Room air enters an acid valve cabinet through slots in its left wall. We need a cover inside that lets this air in and keeps splashes from getting out.

1. Slots: five, upright, 60 × 8 mm, 22 mm apart. The centre of this group is the datum.
2. Wall: polypropylene. Round the slots its inner face has a pocket 3 mm deep and 130.2 mm wide, from 40 mm above the datum to 63.5 mm below it, with 12 mm radii at the top.
3. Air: 50 m³/h, drawn by 120 Pa of suction at the cabinet's exhaust. It should be led down toward the sump.
4. Splashes of hydrofluoric acid, hydrogen peroxide or ammonia water come from the valves beside and above.
5. Room: a sensor and its cable pass 22 mm from the wall's inner face.
6. Quantity: 40 a year.

Splashes arrive from the side and from above, so the hood is closed on those sides and open only at the bottom. Its lower edge hangs 30 mm below the slots' ends. A drop has to rise behind the front plate to get out, while the air is sent down toward the sump.

The hood is 130 mm wide, 100 mm high and 20 mm deep. It drops into the wall's pocket, which places it for welding, and stands 17 mm proud, clear of the sensor at 22 mm.

Front, top and sides are 5 mm thick. Past the pocket's lower edge the air has 120 × 12.5 mm = 1,500 mm². At 50 m³/h it moves at 9.3 m/s, a velocity pressure of about 51 Pa of the 120 Pa available; the flow is to be tested.

It is routed from solid polypropylene, which welds to the wall and stands the acids.  The 12 mm outer corners give 7 mm radii inside, which a cutter can follow.

The model, in CadQuery:

```python
"""Intake hood.

The origin is the middle of the top edge, on the pocket's floor, 40 mm above the centre of the slots.
y points up and z into the cabinet.
"""

import cadquery as cq

HOOD_W = 130
HOOD_H = 100
HOOD_T = 20
HOOD_WALL = 5
HOOD_R = 12


def hood_room():
    """The air's way under the hood; it runs out at the lower edge."""
    return (
        cq.Workplane("XY")
        .box(
            HOOD_W - 2 * HOOD_WALL,
            HOOD_H + HOOD_WALL,
            HOOD_T - HOOD_WALL,
            centered=(True, False, False),
        )
        .edges("|Z and >Y")
        .fillet(HOOD_R - HOOD_WALL)
        .translate((0, -HOOD_H - 2 * HOOD_WALL, 0))
    )


hood = (
    cq.Workplane("XY")
    .box(HOOD_W, HOOD_H, HOOD_T, centered=(True, False, False))
    .edges("|Z and >Y")
    .fillet(HOOD_R)
    .translate((0, -HOOD_H, 0))
    .cut(hood_room())
)

result = hood
```
